Landing gear for a 130 g toy drone: one piece in front, the same piece turned round behind. Datum: the craft's middle on the floor; z is up.

- Each piece enters two upright sockets at x = ±27.9 mm, with their mouths at z 61.
- A socket takes 7 mm across x and 5 mm along y, from 28.9 to 33.9 mm from the middle. Its upper edge, 7.4 mm above the mouth, can be hooked behind.
- From each socket a keyway for a 1.2 mm key runs 1.5 mm further outward, 5.8 mm deep.
- Toward the craft's centreline beside each socket the belly hangs low: leave 0.6 mm at the socket's inner face, running out to nothing outward.
- It must not seat the wrong way round.
- The owner fits and removes it without tools.
- Floor contact at least 25 mm from the middle, both ways.
- Worst load: a 1 m drop onto one piece, 1.3 J.
- The mould has no side slides. 200,000 a year.

I take the drop with a loop that can flex: a rail across the floor and two legs, moulded in polypropylene. The loop leans 9°, so it meets the floor 38.6 mm from the middle, on pads that touch it out to 33.5 mm sideways.

The legs grow from 5.6 x 3.9 mm at the rail to about 12 mm wide at the sockets, where bending is greatest. The inner face is cored to a 0.9 mm skin, twice that at the rail's crown, with a spine and cross ribs.

Each peg is a fork with two 1.5 mm tines and 0.55 mm barbs. Entering, a tine bends about 0.47 mm over 6.5 mm: 1.5 x 1.5 x 0.47 / 6.5² = 2.5 % strain, which polypropylene bears. The barbs' undersides slope, so a firm pull releases them.

A key 5.5 mm high on each peg's outer face stops a reversed skid well short of home. The shoulders are cut back 0.6 mm for the belly.

The part in build123d (millimetres):

```python
"""Skid, lying flat on its inner face: x runs across the craft, y up the loop from the floor, z outward. skid_place() gives its stand on the craft's datum, with the front at -y."""

import math
from functools import cache
from build123d import *

DRAFT = math.tan(math.radians(0.7))
SKID_Y, SKID_TILT, SOCKET_Z = 38.6, 9, 61
SKID_BAR, SKID_RAIL_Y, SKID_CORNER_X, SKID_CORNER_R = (5.6, 4.2), 5.9, 32, 7
SKID_LEG = [(39, 12.9, *SKID_BAR), (38.3, 22, 5.6, 4.4), (36.4, 33, 6, 5), (33.6, 44, 7.6, 6), (30.6, 54, 10, 7.6), (27.4, 64, 12.6, 9)]
PAD_X = 30
SOCKET_X = 27.9
SOCKET_R = 6.4
PEG_SIZE, PEG_GRIP = (7, 5), 7.4
SHOULDER_RELIEF, RELIEF_ANGLE = 0.6, SKID_TILT - 1  # inboard of a peg the shoulder is cut back for the arm's belly, which hangs below the socket there
KEY_HALF, KEY_OUT, KEY_HEIGHT = 0.6, 1.5, 5.5  # the key on a peg's outer face
PEG_Y = SKID_Y - SOCKET_Z * math.tan(math.radians(SKID_TILT))


def along(rows, x):
    """The row at x, on smooth curves that pass through the rows and never overshoot them."""
    rates = [[(q - p) / (b[0] - a[0]) for p, q in zip(a, b)] for a, b in zip(rows, rows[1:])]
    slopes = [rates[0], *([2 * p * q / (p + q) if p * q > 0 else 0 for p, q in zip(a, b)] for a, b in zip(rates, rates[1:])), rates[-1]]
    k = max(i for i in range(len(rows) - 1) if i == 0 or rows[i][0] <= x)
    h = rows[k + 1][0] - rows[k][0]
    t = (x - rows[k][0]) / h
    return [(1 + 2 * t) * (1 - t) ** 2 * a + t * (1 - t) ** 2 * h * p + t * t * (3 - 2 * t) * b + t * t * (t - 1) * h * q
            for a, b, p, q in zip(rows[k], rows[k + 1], slopes[k], slopes[k + 1])]


def steps(first, last, count):
    return [first + (last - first) * k / count for k in range(count + 1)]


def polar(r, degrees):
    return r * math.cos(math.radians(degrees)), r * math.sin(math.radians(degrees))


def both_sides(half):
    """A whole outline from its +x half, given front to rear."""
    return [*half, *((-x, *rest) for x, *rest in half[::-1] if x)]


def oblong(x0, x1, y0, y1, r=0):
    return [(x0, y0, r), (x1, y0, r), (x1, y1, r), (x0, y1, r)]


def inset_points(corners, inset):
    points, moved = [Vector(*c[:2]) for c in corners], []
    for a, b, c in zip(points[-1:] + points, points, points[1:] + points[:1]):
        n, m = ((q - p).normalized().rotate(Axis.Z, 90) for p, q in ((a, b), (b, c)))
        moved.append(b + (n + m) * (inset / (1 + n.dot(m))))
    return moved


def outline(corners, inset=0, plane=Plane.XY):
    """An anticlockwise polygon of corners (x, y) or (x, y, radius), moved inward by inset."""
    points, joints = inset_points(corners, inset), []
    for corner, a, b, c in zip(corners, points[-1:] + points, points, points[1:] + points[:1]):
        back, on = (a - b).normalized(), (c - b).normalized()
        if len(corner) > 2 and corner[2]:
            r = max(corner[2] - math.copysign(1, on.cross(back).Z) * inset, 0.2)
            half = math.acos(back.dot(on)) / 2
            joints.append([b + back * (r / math.tan(half)), b + (back + on).normalized() * (r / math.sin(half) - r), b + on * (r / math.tan(half))])
        else:
            joints.append([b])
    joints, edges = [[plane.from_local_coords(p) for p in joint] for joint in joints], []
    for joint, following in zip(joints, joints[1:] + joints[:1]):
        edges += [Edge.make_three_point_arc(*joint)] if len(joint) > 1 else []
        edges.append(Edge.make_line(joint[-1], following[0]))
    return Wire(edges)


def hull(*levels, plane=Plane.XY):
    """Straight flanks between outlines, each given as (corners, height, inset)."""
    return Solid.make_loft([outline(corners, inset, plane.offset(z)) for corners, z, inset in levels], ruled=True)


def pad(corners, z0, z1, inset=0, draft=DRAFT, plane=Plane.XY):
    """An extrusion from z0 that narrows toward z1."""
    return hull((corners, z0, inset), (corners, z1, inset + draft * abs(z1 - z0)), plane=plane)


def turned(profile, at=(0, 0)):
    """A profile of corners (r, z) or (r, z, radius), revolved about an upright axis."""
    return Pos(*at) * Solid.revolve(Face(outline(profile, 0, Plane.XZ)), 360, Axis.Z)


def pin(at, r, tip, root, lead=0):
    """A drafted post or core pin of radius r at its tip, with a chamfer there."""
    way = math.copysign(1, root - tip)
    end = [(r - lead, tip), (r, tip + way * lead)] if lead else [(r, tip)]
    return turned([(0, tip), *end, (r + DRAFT * abs(root - tip), root), (0, root)], at)


def strip(line, thickness):
    """The corners of a band along a polyline."""
    points = [Vector(*p) for p in line]
    ways = [(b - a).normalized() for a, b in zip(points, points[1:])]
    across = [(a + b).rotate(Axis.Z, 90) * (thickness / 2 / (1 + a.dot(b))) for a, b in zip(ways[:1] + ways, ways + ways[-1:])]
    return [(p.X, p.Y) for p in [*(p - n for p, n in zip(points, across)), *(p + n for p, n in zip(points[::-1], across[::-1]))]]


def rib(line, root, tip, thickness=0.9):
    """A drafted rib along a polyline; thickness is that of its tip."""
    corners = strip(line, thickness)
    return hull((corners, root, -DRAFT * abs(tip - root)), (corners, tip, 0))


def below(solid, plane):
    return solid.split(plane, keep=Keep.BOTTOM)


def pair(*solids):
    return [*solids, *(s.mirror(Plane.YZ) for s in solids)]


def skid_place(sy):
    """Stands the loop on the floor, in front (-1) or behind (+1)."""
    return Rot(0, 0, 90 + 90 * sy) * Location((0, -SKID_Y, 0), (90 - SKID_TILT, 0, 0))


def peg_plane():
    """The back of a peg, which stands upright while the loop leans."""
    return Plane(skid_place(-1).inverse() * Location((SOCKET_X, -PEG_Y, SOCKET_Z), (90, 0, 0)))


def arch(x, y, width, depth, wall, across=(1, 0)):
    """The D section of the skid, flat on z = 0; with a wall, the groove in it."""
    half, top, low = width / 2 - wall, depth - wall, -wall / 2
    point = lambda a, z: Vector(x + across[0] * a, y + across[1] * a, z)
    return Wire([Edge.make_bezier(point(-half, low), point(-half * 0.97, top * 0.85), point(-half * 0.45, top * 1.075), point(half * 0.45, top * 1.075), point(half * 0.97, top * 0.85), point(half, low)),
                 Edge.make_line(point(half, low), point(-half, low))])


def skid_loop(wall):
    """Rail, corners and legs, cut off at the sockets."""
    corner = Vector(SKID_CORNER_X, SKID_RAIL_Y + SKID_CORNER_R)
    rail = Face(arch(SKID_CORNER_X, SKID_RAIL_Y, SKID_BAR[0], SKID_BAR[1] - wall, wall, (0, -1)))  # the crown of the rail is twice as thick
    rows = [(y, x, width, depth) for x, y, width, depth in SKID_LEG]
    leg = Solid.make_loft([arch(x, y, width, depth, wall) for y, x, width, depth in (along(rows, y) for y in steps(rows[0][0], rows[-1][0], 10))])
    leg = below(leg, Plane(skid_place(-1).inverse() * Pos(0, 0, SOCKET_Z - 1.6 * wall)))
    with BuildPart() as loop:
        add(Solid.extrude(rail, (-2 * SKID_CORNER_X, 0, 0)))
        add(pair(Solid.revolve(rail, 90, Axis(corner, (0, 0, 1))), leg))
    return loop.part


@cache
def skid_outside():
    """The loop with its two floor pads and two forked pegs, which snap into the lower shell. Turned round, their keys stop it 5 short."""
    half, depth = PEG_SIZE[0] / 2, PEG_SIZE[1]
    fork = both_sides([(half, -0.6), (half, PEG_GRIP - 0.05), (half + 0.55, PEG_GRIP + 0.5), (half + 0.55, PEG_GRIP + 0.8), (half - 0.4, PEG_GRIP + 2.6),
                       (half - 1.3, PEG_GRIP + 2.6), (half - 1.5, 1.5, 0.8)])  # the barbs ramp out at a pull of about 40 N, so a skid is changed from outside
    key = both_sides([(KEY_HALF, -0.5), (KEY_HALF, KEY_HEIGHT - 0.5), (KEY_HALF - 0.25, KEY_HEIGHT)])
    relief = hull(*((oblong(-SOCKET_R - 1, 0.1 - half, out * math.tan(math.radians(RELIEF_ANGLE)) - SHOULDER_RELIEF, 1), out, 0) for out in (-1, depth)), plane=peg_plane())
    with BuildPart() as outside:
        add(skid_loop(0))
        add(pair(relief), mode=Mode.SUBTRACT)
        add(pair(pad(oblong(PAD_X - 4, PAD_X + 4, 0, 4.4, 0.5), 0, 3.4, draft=0.03), pad(fork, 0, depth, plane=peg_plane()), pad(key, 0, depth + KEY_OUT, plane=peg_plane())))
        split(bisect_by=Plane.XY)
    return outside.part


@cache
def skid_grooves():
    """The inner face is cored out between a spine and cross ribs."""
    bend = [(SKID_CORNER_X + x, SKID_RAIL_Y + SKID_CORNER_R + y) for x, y in (polar(SKID_CORNER_R, a) for a in (-90, -60, -30))]
    spine = both_sides([*bend, *(row[:2] for row in SKID_LEG)][::-1])
    crossings = [[(x, 2), (x, 10)] for x in (13.5, 26.5)] + [[(34, 10.9), (39.5, 5.4)]] + [[(24, y), (43, y)] for y in (22, 36, 48)]
    with BuildPart() as grooves:
        add(skid_loop(0.9))
        add([rib(spine, 9, -1, 0.75), rib([(0, 2), (0, 10)], 9, -1, 0.75), *pair(*(rib(line, 9, -1, 0.75) for line in crossings))], mode=Mode.SUBTRACT)
    return [*grooves.solids(), *pair(pad(oblong(PAD_X - 3, PAD_X + 3, 1, 3), -0.5, 2.2, draft=0.03))]


def skid_dimples():
    return pair(pin((PAD_X - 0.5, 2.2), 0.6, 3.1, 5))


with BuildPart() as skid:
    add(skid_outside())
    add(skid_grooves() + skid_dimples(), mode=Mode.SUBTRACT)

result = skid.part
```
